Design the plate that carries motor, belt wheel and bearing for the brush roller of a robot vacuum. Origin: roller axis, on the plate's inner face; x runs to the motor, 30° forward of vertical; z points outward.

- Bearing 12 × 18 × 4 on the origin, from z 0.9. The roller's drive enters through it from inside.
- Fixed pin, 2 mm, 16 long, at x 13.8, from z 0.7. Its far end stands in a blind hole in the cover.
- Motor at x 37.1, on the inner side: boss 10 across and 1.6 high, two M2.5 × 5 screws 16 apart across x, threads 3.7 deep.
- Cover: meets the plate at z 5 along circles of radius 12.8, 17 and 12.6 round those three axes. Its 2.2 mm screws stand at (22, ±19.5) and (49.6, −8).
- Robot's floor: top face 5 below the roller axis. It is open under the drive, from 22 ahead of the axis to 15 behind it, and the drive hangs through. Two 2.9 mm screws come up at z 4, 28 ahead of the axis and 21 behind it.
- Tooth force up to 25 N; warm motor. 100,000 a year.

Gear and belt run well only if the three axes keep their distances, so one piece holds them all. Glass-filled nylon stays stiff beside a warm motor and grips pressed parts.

The plate is a tray 5 mm deep with a 2 mm floor and a 1.5 mm rim, on which the cover lands. The bearing's seat is 17.96 for an 18 mm ring, in a boss 23.6 across. A lip with a 16.4 opening stops the ring at z 0.9 and lets the drive through. The pin is pressed into a blind hole of 1.98, which stops it inward; the cover's blind hole stops it outward.

At the motor the floor stays 2 mm thick: the boss of 1.6 doesn't stand through, and a 5 mm screw gets 3 mm of thread without reaching the bottom.

The foot is an upright web along the robot's floor, thickened round both screws. Their holes run up into it, at an angle to the rest of the plate. The mould therefore holds the plate tilted as it stands in the robot, and one slide draws both holes.

The model, in FreeCAD:

```python
"""Roller drive plate. The roller's axis is the origin, and the motor stands at x = ROLLER_MOTOR."""

import math
import FreeCAD as App
import Part
from FreeCAD import Vector

SIDES = (1, -1)  # +y and -y of the motor's axis, for its screws
DRAFT, FINE_DRAFT = 1, 0.6  # walls; ribs and bores
WALL = 2
PILOT = 2.3
SMALL_PILOT = 1.75
PIN_SEAT = 1.98
LEAD_IN = 0.3
ORIGIN = [(0, 0)]
FLOOR = 12
MODULE = 0.6
PINION = 12
GEAR = 34
STAGE = MODULE * (PINION + GEAR) / 2
ROLLER_Z = 19
PLATE_X = 65.6
PLATE_T = 5
DRIVE_ANGLE = 30
BELT_CENTRES = 23.3
ROLLER_MOTOR = STAGE + BELT_CENTRES
DRIVE_SCREWS, DRIVE_FEET = [(22, 19.5), (22, -19.5), (ROLLER_MOTOR + 12.5, -8)], (-28, 21)


def polar(radius, angle):
    return radius * math.cos(math.radians(angle)), radius * math.sin(math.radians(angle))


def lean(height, angle):
    return height * math.tan(math.radians(angle))


def rectangle(x, y0, y1, z0, z1, corner):
    """A rounded outline in y and z, at x."""
    centres = [(y1 - corner, z1 - corner), (y0 + corner, z1 - corner), (y0 + corner, z0 + corner), (y1 - corner, z0 + corner)]
    arcs = []
    for i, (y, z) in enumerate(centres):
        points = [polar(corner, 90 * i + turn) for turn in (0, 45, 90)]
        arcs.append(Part.Arc(*[Vector(x, y + dy, z + dz) for dy, dz in points]))
    edges = []
    for arc, following in zip(arcs, arcs[1:] + arcs[:1]):
        edges.append(arc.toShape())
        edges.append(Part.LineSegment(arc.EndPoint, following.StartPoint).toShape())
    return Part.Wire(edges)


def chain(left, middle, right, z):
    """The outline round circles (x, radius) that stand along x."""
    def at(circle, angle):
        x, r = circle
        return Vector(x + r * math.cos(angle), r * math.sin(angle), z)

    a = math.acos((left[1] - middle[1]) / (middle[0] - left[0]))
    b = math.acos((middle[1] - right[1]) / (right[0] - middle[0]))
    m = (a + b) / 2
    return Part.Wire([edge.toShape() for edge in (
        Part.Arc(at(left, a), at(left, math.pi), at(left, -a)),
        Part.LineSegment(at(left, -a), at(middle, -a)),
        Part.Arc(at(middle, -a), at(middle, -m), at(middle, -b)),
        Part.LineSegment(at(middle, -b), at(right, -b)),
        Part.Arc(at(right, -b), at(right, 0), at(right, b)),
        Part.LineSegment(at(right, b), at(middle, b)),
        Part.Arc(at(middle, b), at(middle, m), at(middle, a)),
        Part.LineSegment(at(middle, a), at(left, a)),
    )])


def posts(places, d, z0, z1, angle=FINE_DRAFT):
    """Round posts or holes, d across at z0 and narrowing toward z1."""
    height, way = abs(z1 - z0), Vector(0, 0, math.copysign(1, z1 - z0))
    if angle:
        return [Part.makeCone(d / 2, d / 2 - lean(height, angle), height, Vector(x, y, z0), way) for x, y in places]
    return [Part.makeCylinder(d / 2, height, Vector(x, y, z0), way) for x, y in places]


def lead_ins(places, d, mouth, inward, size=LEAD_IN):
    """Chamfers at the mouths of bores that run up (1) or down (-1) from there."""
    return posts(places, d + 2 * size, mouth, mouth + inward * (size + 0.1), 45)


def across(x0, x1, y0, y1, z0, z1, corner):
    """A rounded block along x, narrowing from x0 toward x1."""
    inset = lean(abs(x1 - x0), DRAFT)
    return Part.makeLoft([
        rectangle(x0, y0, y1, z0, z1, corner),
        rectangle(x1, y0 + inset, y1 - inset, z0 + inset, z1 - inset, corner - inset),
    ], True, True)


ROLLER_DRIVE = App.Placement(
    Vector(PLATE_X, 0, ROLLER_Z),
    App.Rotation(Vector(0, *polar(1, 90 + DRIVE_ANGLE)), Vector(0, *polar(1, 180 + DRIVE_ANGLE)), Vector(1, 0, 0), "ZXY"),
)
BELT_PIN_FOOT = 0.7
BEARING_SEAT = 0.9


def in_plate(shapes):
    """Moves shapes into the plate's own frame."""
    matrix = ROLLER_DRIVE.inverse().toMatrix()
    return [shape.transformed(matrix) for shape in shapes]


def drive_outline(z, inset=0):
    return chain((0, 12.8 - inset), (STAGE, 17 - inset), (ROLLER_MOTOR, 12.6 - inset), z)


def drive_body(z0, z1, inset=0):
    """Stands the drive's outline at z0 and narrows it toward z1."""
    return Part.makeLoft([drive_outline(z0, inset), drive_outline(z1, inset + lean(abs(z1 - z0), DRAFT))], True, True)


def drive_feet_holes(low=FLOOR):
    """Pilot holes for the screws that come up through the floor, in the plate's own frame."""
    return in_plate(posts([(PLATE_X + 4, y) for y in DRIVE_FEET], PILOT - 0.15, FLOOR + 11, low, -0.5))


floor = FLOOR + WALL
feet = [across(PLATE_X + PLATE_T, PLATE_X, DRIVE_FEET[0] - 3.4, DRIVE_FEET[1] + 3.4, floor, floor + 12.5, 1)]
for y in DRIVE_FEET:
    feet.append(across(PLATE_X + PLATE_T, PLATE_X + 7, y - 3.3, y + 3.3, floor, floor + 9.9, 1))

plate = drive_body(PLATE_T, 0)
plate = plate.multiFuse(posts(DRIVE_SCREWS, 8.4, PLATE_T, 0, DRAFT) + in_plate(feet)).removeSplitter()
plate = plate.cut(drive_body(PLATE_T, WALL, 1.5))
plate = plate.multiFuse(
    posts(ORIGIN, 23.6, WALL, PLATE_T - 0.5)
    + posts([(STAGE, 0)], 5, WALL, PLATE_T - 0.3)
).removeSplitter()

holes = posts(ORIGIN, 17.96, PLATE_T, BEARING_SEAT, 0)
holes += lead_ins(ORIGIN, 17.96, PLATE_T - 0.5, -1)
holes += posts(ORIGIN, 16.4, BEARING_SEAT, 0)
holes += posts([(STAGE, 0)], PIN_SEAT, BELT_PIN_FOOT, PLATE_T, 0)
holes += lead_ins([(STAGE, 0)], PIN_SEAT, PLATE_T - 0.3, -1)
holes += posts([(ROLLER_MOTOR, 0)], 10.1, WALL, 0)
holes += posts([(ROLLER_MOTOR, side * 8) for side in SIDES], 2.8, WALL, 0)
holes += posts(DRIVE_SCREWS, SMALL_PILOT, PLATE_T, 0, 0.5)
holes += drive_feet_holes()
for hole in holes:
    plate = plate.cut(hole)

result = plate.removeSplitter()
Part.show(result)
```
